- Bill and lower cheeks of a wooden duck on a music box, in one piece.
- Datum: the point where the neck pin crosses the head's long axis. x runs forward along that axis, which points 18 degrees downward.
- Head: an egg 22 mm long and 14.6 mm across, centred on the datum. Its lowest quarter is missing, which leaves two flat faces at a right angle that meet on the x axis. The bill is glued there.
- Neck pin: 3 mm steel, truly upright, so 18 degrees off square to x. It runs through the bill into the head.
- The body's surface lies 7.9 mm below the datum, measured along the pin.
- A finger may push the bill sideways with 10 N, 20 mm ahead of the datum.
- It must not have a sharp point. 20,000 a year; nobody carves by hand.

The missing quarter of the head suggests the shape: a quarter of a turned spindle, whose two flat faces fit the head's faces directly.

The spindle is beech. It starts 11 mm behind the pin, where the head ends, and swells to a 7.5 mm radius 4 mm ahead of it, slightly proud of the head's 7.3 mm. It then runs out in one curve to a blunt tip at 23 mm, about 0.5 mm in radius. Cheeks and bill so flow into each other without carving.

At the pin its underside comes 7.8 mm down, just short of the body. The 3.1 mm hole is tilted by 18 degrees to follow the upright pin. The pin keeps the bill from sliding sideways, but it is round, so only glue keeps the bill from turning about it. A push of 10 N at 20 mm twists with at most 200 N mm. Over some 7 mm of glued pin that is 200 / (π × 3² / 2 × 7) = 2 MPa, which epoxy and beech bear, so the pin must be glued in the bill too.

The spindle is drilled in a jig while still round, then cut down to the quarter. The other three quarters are lost.

CAD program (CadQuery, mm):

```python
"""Duck bill."""

import cadquery as cq

GLUE_PLAY = 0.1


class Duck:
    """Sizes from the datum in the head: x runs forward along the head's axis, z up and square to it."""
    neck_d = 3  # a steel pin: a push on the bill would twist a wooden one off
    head_l, nod = 22, 18
    bill_r, bill_x, bill_tip, tip_r = 7.5, 4, 23, 0.5


def bill_section(bird):
    """Half of a spindle that follows the head at the back and runs out to a blunt tip."""
    back = -bird.head_l / 2
    return (
        cq.Workplane("XY")
        .moveTo(back, 0)
        .ellipseArc(bird.bill_x - back, bird.bill_r, 180, 270)
        .tangentArcPoint((bird.bill_tip - bird.tip_r / 2, -bird.tip_r), relative=False)
        .tangentArcPoint((bird.bill_tip, 0), relative=False)
        .close()
    )


bird = Duck

half = bill_section(bird)
bill = half.revolve(90, (0, 0, 0), (1, 0, 0)).rotate((0, 0, 0), (1, 0, 0), 45)
neck_hole = (
    cq.Workplane("XY")
    .circle((bird.neck_d + GLUE_PLAY) / 2)
    .extrude(2 * bird.bill_r, both=True)
    .rotate((0, 0, 0), (0, 1, 0), -bird.nod)
)

result = bill.cut(neck_hole)
```
